- This is the foot of a desk-top robot arm that turns on a vertical axis. Datum: that axis at the plate's top face, x to the right, y to the rear.
- Turntable bearing: 200 mm outside, 148 mm bore, held by four M4 screws at (±66.1, ±66.1). Its inner ring turns 1 mm above the plate.
- Feet or bench screws: M6 from below, on a 240 mm square centred at (0, 20).
- Motor console: four M4 screws at (±77.5, 110) and (±77.5, 155).
- Cables drop down the axis, twist by ±180°, run to the rear under the plate and rise into the console near (±39, 131). They are tied near (±38, 105).
- A magnet, 5 mm across and 3 mm thick, stands at (50, 0) with its top 2 mm above the plate.
- The arm tips over its front feet. Its other parts right it with 12 N m, and 16.4 N m is needed.
- Room: 350 x 350 mm. Indoor use, handled by students. 150 a year.

The tipping figure comes first, because the plate has to supply at least 4.4 N m by its weight alone. A 300 mm square in 8 mm steel weighs about 4.5 kg once its openings are cut, and acts 120 mm behind the front feet: 4.5 x 9.81 x 0.12 = 5.3 N m. At 6 mm it would give only 4.0.

Eight millimetres also takes the M6 and M4 threads directly, so there are no nuts underneath. I laser-cut the outline and drill and tap in a jig.

A 140 mm opening on the axis gives the cables room to twist and still stays inside the bearing's bore. The magnet's place falls within that opening, so a 20 mm wide tongue reaches in to carry it, with a seat 1 mm deep. Two 36 x 34 mm openings lead the cables up into the console, and pairs of 4 mm holes take their ties.

Hands and cables meet the cut edges, so these are chamfered 0.4 mm on both faces before powder coating.

The part in FreeCAD (millimetres):

```python
"""Base plate. The origin lies on the arm's vertical axis (axis 1) at desk level, 18 below the plate's top face."""

import math
import FreeCAD as App
import Part
from FreeCAD import Vector

EDGE = 0.4  # cut metal edges that a hand or cable meets are broken by this much
MAGNET_D = 5
FOOT_H = 10
FOOT_PITCH = 240
FOOT_THREAD = 6
PLATE, PLATE_T, PLATE_R, PLATE_BACK = 300, 8, 20, 20  # the plate's middle lies behind axis 1
PLATE_TOP = FOOT_H + PLATE_T
WELL_D, TONGUE = 140, (30, 20)  # cable way on axis 1, and the tongue that carries the home magnet
RISER, RISER_AT = (36, 34), (39, 131)  # cable ways up into the console
TIE_AT = (38, 105)
TIE_PITCH = 18
TIE_HOLE = 4
TABLE_OUTER_BOLT_R = 93.5
BASE_SENSOR_R = 50
MAGNET_SEAT = 1
CONSOLE_BOLTS = [(x, y) for x in (-77.5, 77.5) for y in (110, 155)]


def polar(r, degrees):
    return r * math.cos(math.radians(degrees)), r * math.sin(math.radians(degrees))


def ring_of(r, angles=(45, 135, 225, 315)):
    return [polar(r, a) for a in angles]


def square_of(pitch):
    return ring_of(pitch / math.sqrt(2))


def rounded_block(width, depth, radius, x, y):
    """A block as thick as the plate, centred on x, y, with rounded upright edges."""
    block = Part.makeBox(width, depth, PLATE_T, Vector(x - width / 2, y - depth / 2, FOOT_H))
    return block.makeFillet(radius, [e for e in block.Edges if e.BoundBox.ZLength > PLATE_T / 2])


def rods(points, d):
    """A round rod through the plate at each point."""
    return [Part.makeCylinder(d / 2, PLATE_T, Vector(x, y, FOOT_H)) for x, y in points]


def drilled(point, d, depth):
    """A hole that ends in the point of a 118 degree drill."""
    tip = 0.3 * d
    bore = Part.makeCylinder(d / 2, depth, point - Vector(0, 0, depth))
    return bore.fuse(Part.makeCone(0, d / 2, tip, point - Vector(0, 0, depth + tip)))


FEET = [(x, PLATE_BACK + y) for x, y in square_of(FOOT_PITCH)]
TIE_HOLES = [(s * TIE_AT[0] + t * TIE_PITCH / 2, TIE_AT[1]) for s in (-1, 1) for t in (-1, 1)]

well = Part.makeCylinder(WELL_D / 2, PLATE_T, Vector(0, 0, FOOT_H))
well = well.cut(rounded_block(*TONGUE, 4, BASE_SENSOR_R + TONGUE[0] / 2 - 6, 0))
risers = [rounded_block(*RISER, 6, s * RISER_AT[0], RISER_AT[1]) for s in (-1, 1)]

plate = rounded_block(PLATE, PLATE, PLATE_R, 0, PLATE_BACK).cut([well] + risers)
plate = plate.makeChamfer(EDGE, [e for e in plate.Edges if e.BoundBox.ZLength < 0.01])

holes = rods(FEET, FOOT_THREAD)  # M6
holes += rods(ring_of(TABLE_OUTER_BOLT_R) + CONSOLE_BOLTS, 4)  # M4
holes += rods(TIE_HOLES, TIE_HOLE)
holes.append(drilled(Vector(BASE_SENSOR_R, 0, PLATE_TOP), MAGNET_D + 0.1, MAGNET_SEAT))

result = plate.cut(holes)
Part.show(result)
```
